We need the insulation between a motor's stator stack and its windings. Measure from the stack's front face. The welded stack is 15 mm long, 70 outside, 40 in the bore, with twelve teeth 5 wide, the first at 15 degrees. Its slots run from 21.6 to 30.3 mm from the axis, measured along a tooth, with mouths of 3.8. Each tooth gets 75 turns of 0.4 wire, laid by a needle 1.5 mm wide. Coils build up 2.2 mm at the bore end of a tooth and 3.8 at the yoke.

Six knurled pins, 1.2 across, stand on a 62 circle behind every other tooth from the first. A ring-shaped board, 46 to 66 across, lies with its front face at 20.5, and each pin needs 1.8 mm bare below it for the wire. The rotor is 39.1 across. Outside the stack keep within 67 diameter and 8 mm in front. The phases run at 200 V in 50 °C air. 10,000 a year.

At 200 V the weak point of slot insulation is a joint, so I mould one piece over the welded stack. It covers both ends and lines every slot and mouth without a seam. Glass-filled PBT in its flame-retardant grade suits hot windings.

The liner is 0.85 mm thick at the front and 1 at the rear, which is the draft the slot cores need. At its narrowest the mouth still leaves 3.8 − 2 × 1 = 1.8 mm for the 1.5 mm needle. Two cheeks at each end of a tooth hold the coil: the inner ones are 3.3 mm high for a build of 2.2, the outer ones 4.5 for 3.8. The rear rim lies at 16 mm, so the outer cheeks end at 20.5 and carry the board.

The pins press into six posts 2.7 mm high, whose holes are 0.1 under size. Above each post a 4 mm notch in the cheek leaves the 1.8 mm for the wraps. The bore stands 0.4 mm back from the stack's, clear of the rotor.

The model, in CadQuery:

```python
"""Slot insulator. Moulded over the welded stack in one piece: it covers both ends, and lines each slot and its mouth without a joint."""

import math
import cadquery as cq

TEETH = 12
STATOR_D, STATOR_BORE = 70, 40
LAMINATIONS, LAMINATION_T = 30, 0.5
STACK = LAMINATIONS * LAMINATION_T
TOOTH_W, SHOE_X, YOKE_X, SLOT_MOUTH = 5, 21.6, 30.3, 3.8
LINER_T, LINER_THIN = 1, 0.85  # at the rear and at the front of a slot
CHEEK_T, CHEEK_W, CHEEK_H = 1.25, (8.4, 12), (3.3, 4.5)  # inner and outer; the outer ones carry the board
INSULATOR_D, INSULATOR_BORE = 66.6, 40.8
POSTS, POST_D, POST_H, POST_CIRCLE = 6, 3.2, 2.7, 62
WRAP_W = 4  # over its post each pin has 1.8 of bare length for three turns of wire, in a notch of the cheek
TERMINAL_D = 1.2
TERMINAL_PRESS = 0.1


def polar(radius, degrees):
    return radius * math.cos(math.radians(degrees)), radius * math.sin(math.radians(degrees))


def swung(point, degrees):
    c, s = polar(1, degrees)
    return point[0] * c - point[1] * s, point[0] * s + point[1] * c


HALF_PITCH = 180 / TEETH
TOOTH_ANGLES = [HALF_PITCH * (2 * k + 1) for k in range(TEETH)]
TERMINAL_ANGLES = TOOTH_ANGLES[:: TEETH // POSTS]
TERMINALS = [polar(POST_CIRCLE / 2, a) for a in TERMINAL_ANGLES]


def level(z):
    return cq.Workplane("XY", origin=(0, 0, z))


def drafted(x, z, way, length, width, height, angle):
    """A block standing on a level, up or down by way, and narrowing by angle."""
    inset = height * math.tan(math.radians(angle))
    return cq.Workplane(cq.Plane(origin=(x, 0, z), xDir=(1, 0, 0), normal=(0, -way, 0))).wedge(
        length, height, width, inset, inset, length - inset, width - inset, centered=(True, False, True)
    )


def slot_corners(inset, mouth):
    """A stator slot about the x axis, drawn in by inset, out to the points of its mouth."""
    side = [swung(p, -HALF_PITCH) for p in ((SHOE_X + inset, TOOTH_W / 2 + inset), (YOKE_X - inset, TOOTH_W / 2 + inset))]
    lip = ((SHOE_X + inset - mouth / 2 * polar(1, HALF_PITCH)[1]) / polar(1, HALF_PITCH)[0], -mouth / 2)
    lower = [lip, *side]
    return [*lower, ((YOKE_X - inset) / polar(1, HALF_PITCH)[0], 0), *[(x, -y) for x, y in lower[::-1]]]


def open_slot_corners(inset, mouth):
    inside = STATOR_BORE / 2 - 2
    return [(inside, -mouth / 2), *slot_corners(inset, mouth), (inside, mouth / 2)]


def all_round(body, start=0):
    """One body for each tooth or slot, the first turned by start."""
    return level(0).polarArray(0, start, 360, TEETH).eachpoint(lambda loc: body.val().moved(loc))


def stack():
    """The laminations, with the corners of their slots rounded."""
    slot = (
        level(0)
        .polyline(open_slot_corners(0, SLOT_MOUTH))
        .close()
        .extrude(STACK)
        .edges("|Z")
        .filter(lambda e: e.Center().x > STATOR_BORE / 2)
        .fillet(0.3)
    )
    return level(0).circle(STATOR_D / 2).circle(STATOR_BORE / 2).extrude(STACK).cut(all_round(slot))


def winding_room():
    """What is left open of one slot and its mouth; it narrows toward the rear."""
    return (
        level(-LINER_T)
        .polyline(open_slot_corners(LINER_THIN, SLOT_MOUTH - 2 * LINER_THIN))
        .close()
        .workplane(offset=STACK + 2 * LINER_T)
        .polyline(open_slot_corners(LINER_T, SLOT_MOUTH - 2 * LINER_T))
        .close()
        .loft(ruled=True)
    )


bore, rim, rear = INSULATOR_BORE / 2, INSULATOR_D / 2, STACK + LINER_T
insulator = (
    cq.Workplane("XZ")
    .polyline([(bore + 0.15, -LINER_T), (rim, -LINER_T), (rim, rear), (bore, rear), (bore, STACK)])
    .close()
    .revolve(360, (0, 0, 0), (0, 1, 0))
    .cut(stack())
    .cut(all_round(winding_room()))
)

# at each end of a tooth two cheeks hold its coil
for x, w, h in zip((SHOE_X + LINER_THIN - CHEEK_T / 2, YOKE_X - LINER_THIN + CHEEK_T / 2), CHEEK_W, CHEEK_H):
    for z, way in ((-LINER_T, -1), (rear, 1)):
        insulator = insulator.union(all_round(drafted(x, z, way, CHEEK_T, w, h, 1), HALF_PITCH))

# six posts for the terminal pins, with room over them for the wire's wraps
posts = level(rear).pushPoints(TERMINALS).circle(POST_D / 2).extrude(POST_H, taper=1)
wraps = (
    level(rear + POST_H)
    .polarArray(POST_CIRCLE / 2, TERMINAL_ANGLES[0], 360, POSTS)
    .rect(WRAP_W, WRAP_W)
    .extrude(POST_H)
)
pins = level(rear).pushPoints(TERMINALS).circle((TERMINAL_D - TERMINAL_PRESS) / 2).extrude(POST_H)

result = insulator.union(posts).cut(wraps).cut(pins)
```
